Rain must stay out of a round housing that holds a servo and batteries outdoors, and the seal under its lid is yours. The housing's bore is 86 mm. Three screw collars, 7 mm across, stand in it on a 36 mm radius at 35°, 150° and 270°. The lid comes to rest on the collars, 1.4 mm above a ledge. The ledge will be made to follow your inner edge.

Leave a 79 mm opening clear for the contents, except within 9 mm of each screw's centre; on the side toward the housing's axis, only 7 mm is free. Water can also come down the screw holes. The lid is printed, held by three M3 screws, and comes off for service. Two go into each product, so 200 a year.

Only three small screws press on a printed lid, so the seal has to be soft. Closed-cell foam 2 mm thick squeezes by 30% in the 1.4 mm gap. The collars stop the lid, so the screws can't crush it further.

The ring is 3 mm wide, with 0.2 mm of play to the bore. At each screw it widens into a lobe that surrounds the collar with about 3 mm of foam, so water from a screw hole is shut out too. Fillets of 2 mm join lobes and ring. The holes are 7.4 mm. The collars stand 115°, 120° and 125° apart, so a gasket laid turned or upside down misses them by only about 3 mm, and soft foam stretches that far. It lies right when all three holes drop over their collars without a pull. The main opening is 79.6 mm. Laser cutting from sheet makes this outline without a die, which 200 a year wouldn't repay.

The part in FreeCAD (millimetres):

```python
"""Gasket."""

import math

import FreeCAD as App
import Part
from FreeCAD import Vector

HOUSING_D = 90
HOUSING_WALL = 2
BORE_R = HOUSING_D / 2 - HOUSING_WALL
LID_SCREW_R = 36
LID_SCREW_ANGLES = (35, 150, 270)
COLLAR_D = 7
GASKET_T = 2
GASKET_W = 3
GASKET_PLAY = 0.2
LEDGE_R = BORE_R - GASKET_PLAY - GASKET_W
LOBE_R = COLLAR_D / 2 + GASKET_PLAY + GASKET_W
CORNER_R = 2


def polar(radius, angle):
    """The point at this radius and angle (in degrees) in the XY plane."""
    a = math.radians(angle)
    return Vector(radius * math.cos(a), radius * math.sin(a), 0)


LID_SCREWS = [polar(LID_SCREW_R, a) for a in LID_SCREW_ANGLES]


def corner_arc(center, start, end):
    """The short arc of a rounded corner."""
    middle = center + ((start - center) + (end - center)).normalize() * CORNER_R
    return Part.Arc(start, middle, end).toShape()


def ledge_opening():
    """What the gasket and its ledge leave open; they pass inside the lid's screws."""
    # each corner's centre lies CORNER_R inside the ledge circle and CORNER_R outside the lobe
    center_r = LEDGE_R - CORNER_R
    lobe_center_r = LOBE_R + CORNER_R
    swing = math.degrees(math.acos(
        (center_r**2 + LID_SCREW_R**2 - lobe_center_r**2) / (2 * center_r * LID_SCREW_R)
    ))
    next_angles = LID_SCREW_ANGLES[1:] + (LID_SCREW_ANGLES[0] + 360,)
    edges = []
    for screw, a, next_a in zip(LID_SCREWS, LID_SCREW_ANGLES, next_angles):
        c1 = polar(center_r, a - swing)
        c2 = polar(center_r, a + swing)
        lobe_start = screw + (c1 - screw) * (LOBE_R / lobe_center_r)
        lobe_end = screw + (c2 - screw) * (LOBE_R / lobe_center_r)
        ledge_start = polar(LEDGE_R, a + swing)
        ledge_end = polar(LEDGE_R, next_a - swing)
        edges += [
            corner_arc(c1, polar(LEDGE_R, a - swing), lobe_start),
            Part.Arc(lobe_start, polar(LID_SCREW_R - LOBE_R, a), lobe_end).toShape(),
            corner_arc(c2, lobe_end, ledge_start),
            Part.Arc(ledge_start, polar(LEDGE_R, (a + next_a) / 2), ledge_end).toShape(),
        ]
    return Part.Face(Part.Wire(edges))


gasket = Part.makeCylinder(BORE_R - GASKET_PLAY, GASKET_T)
gasket = gasket.cut(ledge_opening().extrude(Vector(0, 0, GASKET_T)))
for screw in LID_SCREWS:
    gasket = gasket.cut(Part.makeCylinder(COLLAR_D / 2 + GASKET_PLAY, GASKET_T, screw))

result = gasket
Part.show(result)
```
